- Two identical pieces steady a beam load cell in a vehicle's scale: one under it, one over it and turned half round.
- Each lies between solid blocks of 20 x 30 mm at one end of the cell, centred at (55, 0) from the beam's middle. The blocks carry the 3,000 N straight through; the beam shares the tilt of that seat.
- Through the seat pass two M8 screws at (57, ±7.5) and two 4 mm dowels at (49, ±11). The dowels locate other parts, not this one.
- Four M5 screws with spacer rings 10 mm across tie it to the plate beyond, at (±102.5, ±8).
- In the lower place, an M6 stop screw must pass freely at (-55, 0).
- Indoors. 40 a year.

A flat strip is enough, since the blocks carry the force. Alone it could not: 3,000 N at 45 mm from the seat's edge is 135 N m, and a section of 40 x 2.5 mm has only 42 mm³ to resist it.

It is laser-cut from 2.5 mm 42CrMo4, because the tilt of the seat bends it hard just beside the blocks. The strip is 230 x 40 mm, which leaves 12.5 mm beyond the centres of the M5 holes and almost 7 mm beside the dowels' holes.

All holes have clearance: 9 mm for M8, 5.5 for M5, 4.5 for the dowels. The stop screw's hole is 9 mm too, so the M6 never rubs. The upper beam doesn't need that hole, but one pattern for both places saves a second part. Zinc plating keeps off rust.

CAD program (CadQuery, mm):

```python
"""Lower beam."""

import cadquery as cq

CLEAR = {3: 3.4, 4: 4.5, 5: 5.5, 6: 6.6, 8: 9, 10: 11}  # clearance holes, ISO 273 medium
QUARTERS = [(1, 1), (-1, 1), (-1, -1), (1, -1)]
SIDES = (1, -1)
CELL_L = 130
CELL_PAD_L = 20
CELL_SCREW_D, CELL_SCREW_X, CELL_SCREW_Y = 8, 57, 7.5  # toward the heel of each seat, which stays shut up to 4.3 kN
CELL_SCREWS = [(CELL_SCREW_X, a * CELL_SCREW_Y) for a in SIDES]  # of the fixed end; the live end's lie opposite
DOWEL_D = 4
DOWELS = [(49, a * 11) for a in SIDES]
CELL_PAD_X = (CELL_L - CELL_PAD_L) / 2
STOP = (-CELL_PAD_X, 0)
BEAM_L, BEAM_W, BEAM_T = 230, 40, 2.5
BAR_W = 25
BAR_X = (BEAM_L - BAR_W) / 2
BEAM_SCREW_Y = 8
BEAM_SCREWS = [(a * BAR_X, b * BEAM_SCREW_Y) for a, b in QUARTERS]
SHEET_CORNER_R = 2
SEAT_HOLES = [*[(x, y, CLEAR[CELL_SCREW_D]) for x, y in CELL_SCREWS], *[(x, y, CLEAR[DOWEL_D]) for x, y in DOWELS]]  # in all that lies between cell and plate
length = BEAM_L
width = BEAM_W
t = BEAM_T
holes = [*[(x, y, CLEAR[5]) for x, y in BEAM_SCREWS], *SEAT_HOLES, (*STOP, CLEAR[8])]
corner = SHEET_CORNER_R

part = cq.Workplane("XY").rect(length, width).extrude(t).edges("|Z").fillet(corner)
for x, y, d in holes:
    part = part.cut(cq.Workplane("XY").center(x, y).circle(d / 2).extrude(t))

result = part
```
